- Floor of a drawer for bar tools.
- The drawer's four plywood walls enclose 359 mm (side to side) by 270 mm (front to back).
- Every wall has a groove in its inner face, 6 mm deep and 6.5 mm high, all at one level. The walls are pushed on from the four sides and glued.
- Load: 67 N of openers, knives and shakers, spread out.
- Now and then something wet is put away in it.
- 600 are needed a year.

A sheet held in grooves on all sides must not swell enough to force the corners apart, so I choose plywood over a solid board. The 6.5 mm groove takes a 6 mm sheet, even one on the thick side.

The floor is 369.4 × 280.4 mm. It enters each groove by 5.2 mm and leaves 0.8 mm at the bottom, so the walls close on each other before they touch the floor. The box's corners then decide whether it is square.

Carried only across the shorter 270 mm, the sheet would sag about 0.3 mm under 67 N. The other two grooves help further. It is a plain rectangle cut on the router, and lacquer seals it against wet tools.

The model, in FreeCAD:

```python
"""Drawer floor."""

import FreeCAD as App
import Part
from FreeCAD import Vector

WIDTH = 910
EASE = 0.8
T, THICK = 18, 25
IN_X = WIDTH / 2 - THICK
BAY_W = IN_X - T / 2
SLIDE_L = 300
SLIDE_DEEP = 13  # room beside the box; a 12.7 slide spreads to 13.2
BOX_SIDE_T = 18
BOX_T = 15
BOX_FLOOR_T = 6
BOX_GROOVE = 6
BOX_IN = BAY_W - 2 * SLIDE_DEEP - 2 * BOX_SIDE_T

lap = BOX_GROOVE - EASE
length = BOX_IN + 2 * lap
width = SLIDE_L - 2 * BOX_T + 2 * lap
result = Part.makeBox(length, width, BOX_FLOOR_T, Vector(-length / 2, -width / 2, 0))
Part.show(result)
```
